- Upper support for the two folding blades of a drone's propeller.
- Datum: rotor axis. Blade pivots are 8 mm ground shoulder screws at 32 mm on either side. They also stand in the hub below and must have no play.
- The part rests on the hub's central block, 28 mm along the blades and 32 mm across. Four M4 screws pass down at 8.5 mm each way from the axis.
- A 28 mm friction washer and a 16 mm disc spring lie under each pivot. The spring presses up with about 154 N.
- At full thrust, at 3,750 rpm, each blade pulls outward with 4.5 kN, shared with the hub. At top speed, though lightly loaded, it pulls with 5.6 kN.
- It turns at up to 4,200 rpm, so it must be symmetrical.
- Outdoors, chemical mist. 1,500 a year.

A blade's pull grows with the square of the speed, so 4,200 rpm counts and not full thrust: 4.5 x (4,200/3,750)² = 5.6 kN. Half of it, 2.8 kN, goes straight through this plate to the opposite blade. A flat link does that best, so it is laser-cut from 4 mm 6061-T6 and anodised.

The ends are round and 28 mm wide, which covers the friction washers. Beside an 8 mm pivot hole 20 mm of width remain: 2,800/(20 x 4) = 35 MPa. The hole itself bears with 2,800/(8 x 4) = 88 MPa. Both are modest for a load that comes back with every flight.

A laser edge is too rough and tapered for a ground shoulder, so the two pivot holes are reamed in a jig. The middle widens to 32 mm over the hub's block, with blended corners, to make up for four 4.5 mm screw holes and a 10 mm centre hole. The outline is the same on both sides of both axes, which keeps it in balance.

The part in FreeCAD (millimetres):

```python
"""Blade hub plate."""

import math
import FreeCAD as App
import Part
from FreeCAD import Vector

CLEAR = {3: 3.4, 4: 4.5, 5: 5.5, 6: 6.6}
PIVOT_X = 32
PIVOT_D = 8
HUB_W = 32
HUB_BLOCK = 28
HUB_PLATE_T = 4
HUB_WAIST = 28
HUB_SCREWS = [(x, y) for x in (-8.5, 8.5) for y in (-8.5, 8.5)]


def hub_plan():
    corner_r = 9
    fillet_r = 5.5
    waist = HUB_WAIST / 2
    top = HUB_W / 2

    # centres of the block's corner arc and of the fillet into the waist
    cx = (HUB_BLOCK + 8) / 2 - corner_r
    cy = top - corner_r
    fy = waist + fillet_r
    fx = cx + math.sqrt((corner_r + fillet_r) ** 2 - (fy - cy) ** 2)
    a = math.atan2(fy - cy, fx - cx)

    def on_corner(angle):
        return cx + corner_r * math.cos(angle), cy + corner_r * math.sin(angle)

    def on_fillet(angle):
        return fx + fillet_r * math.cos(angle), fy + fillet_r * math.sin(angle)

    edges = []
    for sx in (1, -1):
        for sy in (1, -1):
            pts = [
                Vector(sx * x, sy * y, 0)
                for x, y in (
                    (PIVOT_X, waist),
                    (fx, waist),
                    on_fillet((a + 2.5 * math.pi) / 2),
                    on_corner(a),
                    on_corner((a + math.pi / 2) / 2),
                    (cx, top),
                )
            ]
            edges.append(Part.LineSegment(pts[0], pts[1]).toShape())
            edges.append(Part.Arc(pts[1], pts[2], pts[3]).toShape())
            edges.append(Part.Arc(pts[3], pts[4], pts[5]).toShape())
    for s in (1, -1):
        edges.append(Part.LineSegment(Vector(-cx, s * top, 0), Vector(cx, s * top, 0)).toShape())
        edges.append(
            Part.Arc(
                Vector(s * PIVOT_X, -waist, 0),
                Vector(s * (PIVOT_X + waist), 0, 0),
                Vector(s * PIVOT_X, waist, 0),
            ).toShape()
        )
    return Part.Face(Part.Wire(Part.sortEdges(edges)[0]))


plan = hub_plan()
plate = plan.extrude(Vector(0, 0, HUB_PLATE_T))

holes = [Part.makeCylinder(CLEAR[4] / 2, 60, Vector(x, y, -30)) for x, y in HUB_SCREWS]
holes += [Part.makeCylinder(PIVOT_D / 2, 60, Vector(x, 0, -30)) for x in (PIVOT_X, -PIVOT_X)]
holes.append(Part.makeCylinder(5, 60, Vector(0, 0, -30)))

result = plate.cut(holes)
Part.show(result)
```
